Design the stub axle for a rover's driven wheel. Distances run outward from the hull wall's outer face.

- Drive: a floating disc with a slot 12.76 mm wide and 3.5 mm deep, its floor at 1.05 and its face at 4.55.
- The gearbox's 8 mm shaft comes through the disc and ends at 7. It may sit 0.3 mm off centre.
- Two bearings of 12 mm bore, at 8 to 14 and 17 to 23, with a loose ring between. Their inner rings need a shoulder on the hull side.
- A circlip leaves 16.4 mm free from 6.8 to 8. Further in, the housing is 28 mm wide up to 5.2, then 24 mm.
- A seal sleeve of 12 mm bore, 23 to 27.6, then the wheel hub, 27.6 to 43.6, driven by a 4 x 4 x 12 mm key. An M5 screw with a washer must clamp hub, sleeve and bearings.

Loads: 2.5 N m, and 300 N across at 33.8. Wet and grit outside. 160 a year.

The axle takes torque at one end, gives it off at the other and carries the wheel between. Stainless 303 suits the wet end. It is turned from bar, then keyway and tenon are milled.

A 21 mm collar ends in a tenon 12.7 mm wide and 3.5 mm high, which slides in the disc's slot. A bore of 8.8 mm, 6.25 mm deep, clears the gearbox's shaft by 0.4 mm all round, more than its offset. The shoulder is 14.8 mm, so it passes inside the circlip.

The bearing journal is 12.005 mm, a light press fit. Beyond it the axle drops to 11.97 mm, so sleeve and hub slide on. It ends at 43, 0.6 mm inside the hub, so the screw clamps the hub and not the axle.

Bending peaks at the outer bearing: 300 x 13.8 / 170 mm³ = 24 MPa. The keyway, 2.5 mm deep, leaves 1 mm over the M5 thread.

The part in build123d (millimetres):

```python
"""Axle. The tenon on its collar runs in the coupling disc; a key drives the hub at the other end."""

from build123d import *

SHAFT_L = 20
SHAFT_FLAT_L = 15
CUP_DEPTH = 13
DOG_W = 12.7
DOG_T = 6.35
DISC_SLOT = 3.5
DISC_WEB = 2.5
DISC_FLOAT = 0.2
SHAFT_ROOM = 8.8  # disc and axle pass clear round the shaft's tip
BEARING_BORE = 12
BEARING_W = 6
BEARING_Z = 8
SPACER_L = 3
COLLAR_D, COLLAR_END, SHOULDER_D = 21, 6.3, 14.8
JOURNAL_D, HUB_SEAT_D = 12.005, 11.97  # k5, f7
AXLE_END, AXLE_TAP_DEPTH = 43, 11  # it ends inside the hub, so that the end screw clamps hub, sleeve and inner rings to the shoulder
KEY_W = 4
KEY_L = 12
KEY_Z = 35.3
KEY_SINK = 2.5
LEAD = 0.5  # lead-in chamfer
UP = (Align.CENTER, Align.CENTER, Align.MIN)
FLIP = Rot(180, 0, 0)
SHAFT_END = SHAFT_L - CUP_DEPTH
DOG_Z = SHAFT_END - SHAFT_FLAT_L
DISC_Z = DOG_Z + DOG_T + DISC_FLOAT + DISC_WEB / 2
COLLAR_START = DISC_Z + DISC_WEB / 2 + DISC_FLOAT
SHAFT_ROOM_DEPTH = SHAFT_END + 0.5 - COLLAR_START
OUTER_BEARING_Z = BEARING_Z + BEARING_W + SPACER_L
BEARINGS_END = OUTER_BEARING_Z + BEARING_W


def turned(outline, mode=Mode.ADD):
    """Revolves an outline of (radius, z) or (radius, z, fillet) about z."""
    with BuildSketch(Plane.XZ) as half:
        Polygon(*[p[:2] for p in outline], align=None)
        for p in outline:
            if len(p) > 2:
                fillet(half.vertices().sort_by_distance(p[:2])[0], p[2])
    revolve(half.sketch, Axis.Z, mode=mode)


def holes(place, points, d, depth, mode=Mode.SUBTRACT):
    """Round holes from the plane of a place, down its z."""
    with BuildSketch(Plane(place)) as rounds:
        with Locations(*points):
            Circle(d / 2)
    extrude(rounds.sketch, amount=-depth, mode=mode)


journal, seat = JOURNAL_D / 2, HUB_SEAT_D / 2
with BuildPart() as axle:
    turned([(0, COLLAR_START), (COLLAR_D / 2 - LEAD, COLLAR_START), (COLLAR_D / 2, COLLAR_START + LEAD), (COLLAR_D / 2, COLLAR_END - LEAD), (COLLAR_D / 2 - LEAD, COLLAR_END),
            (SHOULDER_D / 2, COLLAR_END), (SHOULDER_D / 2, BEARING_Z), (journal, BEARING_Z), (journal, BEARINGS_END), (seat, BEARINGS_END + LEAD),
            (seat, AXLE_END - LEAD), (seat - LEAD, AXLE_END), (0, AXLE_END)])
    holes(Pos(0, 0, COLLAR_START) * FLIP, [(0, 0)], SHAFT_ROOM, SHAFT_ROOM_DEPTH)
    with Locations(*[(0, side * DOG_W, COLLAR_START) for side in (1, -1)]):
        Box(COLLAR_D, DOG_W, DISC_SLOT, align=UP, mode=Mode.SUBTRACT)
    holes(Pos(0, 0, AXLE_END), [(0, 0)], 5, AXLE_TAP_DEPTH)
    holes(Pos(0, 0, AXLE_END), [(0, 0)], 4.2, AXLE_TAP_DEPTH + 2)
    with BuildSketch(Plane.YZ.offset(BEARING_BORE / 2 - KEY_SINK)):
        with Locations((0, KEY_Z)):
            SlotOverall(KEY_L, KEY_W, rotation=90)
    extrude(amount=KEY_SINK, mode=Mode.SUBTRACT)

result = axle.part
```
